At the free tip of a plotter's arm, a belt turns round an idler. This bracket holds the idler to the arm's rail.

Datum: the idler's axis along the rail (positive toward the machine), the rail's centre line, and the rail's underside, 76 mm above the table.

- Rail: 15 mm wide, with M3 screws coming down through it at -1 and +39 mm.
- Idler: on an M5 screw 30 mm beside the centre line; the belt's middle runs 5.75 mm above the rail's underside.
- Belt: each of its two strands pulls up to 65 N toward the machine.
- A moving head passes 16 mm from the centre line on the side away from the idler.
- Leave a place where a support wheel could later run on the table. Paper lies below.
- Keep it light, since it hangs 419 mm out. 25 a year.

The belt pulls 30 mm off the rail, so it tries to turn the bracket: 130 N x 30 mm = 3.9 N m. A tongue 54 mm long reaches both rail screws, which share this as 98 N each over their 40 mm.

The idler sits on a lug 18 mm wide and 10 mm thick. At the rail's edge it sees 130 x 22.5 / 540 = 5.4 MPa, low enough for printed PLA. Thread inserts take the rail's screws and the M5 axle.

A leg goes down beside the rail and ends in a fork 8 mm over the table, with a 10 mm gap and a 4 mm cross hole 15 mm up. A wheel on that axle would just touch the fork's root at 30 mm, so the root needs relief before one is fitted.

The piece is printed lying on its top, which gives rail and idler one flat seat straight off the bed.

The part in FreeCAD (millimetres):

```python
"""End bracket. Its origin lies on the rail's centre line, beside the idler, and at the table's height: the rail's underside is z = 76."""

import FreeCAD as App
import Part
from FreeCAD import Vector

M3_CLEAR = 3.4
M5_CLEAR = 5.5
INSERT_L, AXLE_INSERT_L, INSERT_WALL = 4, 7, 0.5
RAIL_W = 15
RAIL_PITCH = 40
RAIL_END = 10
BLOCK_H = 16
FOOT_R = 1
X_RAIL_Z = 50
PLATE_Z = X_RAIL_Z + BLOCK_H
PLATE_T = 10
MOTOR_Y = 30
Y_RAIL_Z = PLATE_Z + PLATE_T
Y_RAIL_TIP = -430
ARM_HOLES = [Y_RAIL_TIP + RAIL_END + k * RAIL_PITCH for k in range(13)]
END_RAIL_X = ARM_HOLES[:2]
Y_IDLER_X = -419
END_L, END_T, END_R, LEG_W, LUG_Y = 54, 10, 2.5, 18, -37.5
FORK_Z0, FORK_Z1, FORK_W, FORK_CHEEK, FORK_HOLE, FORK_HOLE_Z = 8, 30, 16, 3, 4, 15  # for a support wheel, which isn't fitted
UP = Vector(0, 0, 1)
RIGHT = Vector(1, 0, 0)
SIDES = (-1, 1)


def box(x0, x1, y0, y1, z0, z1):
    """A box by its faces."""
    return Part.makeBox(x1 - x0, y1 - y0, z1 - z0, Vector(x0, y0, z0))


def bore(point, d, depth, way=UP):
    """A hole into the face at the point; the face looks along way."""
    return Part.makeCylinder(d / 2, depth, point, -way)


def insert_hole(point, depth, d=3, length=INSERT_L):
    """Seat of a heat-set insert, with room for the screw down to depth."""
    return [
        bore(point, d + 2 * INSERT_WALL, length + 1),
        bore(point, M3_CLEAR if d == 3 else M5_CLEAR, depth),
    ]


side, under = -RAIL_W / 2, Y_RAIL_Z - END_T

plate = box(-LEG_W / 2, END_L - LEG_W / 2, side, -side, under, Y_RAIL_Z)
plate = plate.fuse(box(-LEG_W / 2, LEG_W / 2, LUG_Y, side, under, Y_RAIL_Z)).removeSplitter()
upright = [e for e in plate.Edges if abs(e.CenterOfMass.z - (under + END_T / 2)) < 0.01]
lug_corners = [e for e in upright if abs(e.CenterOfMass.y - LUG_Y) < 0.01]
plate = plate.makeFillet(END_R, lug_corners)
upright = [e for e in plate.Edges if abs(e.CenterOfMass.z - (under + END_T / 2)) < 0.01]
end_corners = [e for e in upright if abs(e.CenterOfMass.x - (END_L - LEG_W / 2)) < 0.01]
plate = plate.makeFillet(FOOT_R, end_corners)

leg = box(-LEG_W / 2, LEG_W / 2, side - LEG_W, side, FORK_Z1, under)

cheeks = []  # the cheeks step in from the leg
for s in SIDES:
    x0, x1 = sorted((s * FORK_W / 2, s * (FORK_W / 2 - FORK_CHEEK)))
    cheeks.append(box(x0, x1, side - LEG_W, side, FORK_Z0, FORK_Z1))

part = plate.multiFuse([leg] + cheeks).removeSplitter()

holes = [bore(Vector(LEG_W / 2, side - LEG_W / 2, FORK_HOLE_Z), FORK_HOLE, LEG_W, RIGHT)]
for x in END_RAIL_X:
    holes += insert_hole(Vector(x - Y_IDLER_X, 0, Y_RAIL_Z), END_T)
holes += insert_hole(Vector(0, -MOTOR_Y, Y_RAIL_Z), END_T, 5, AXLE_INSERT_L)
for hole in holes:
    part = part.cut(hole)

result = part.removeSplitter()
Part.show(result)
```
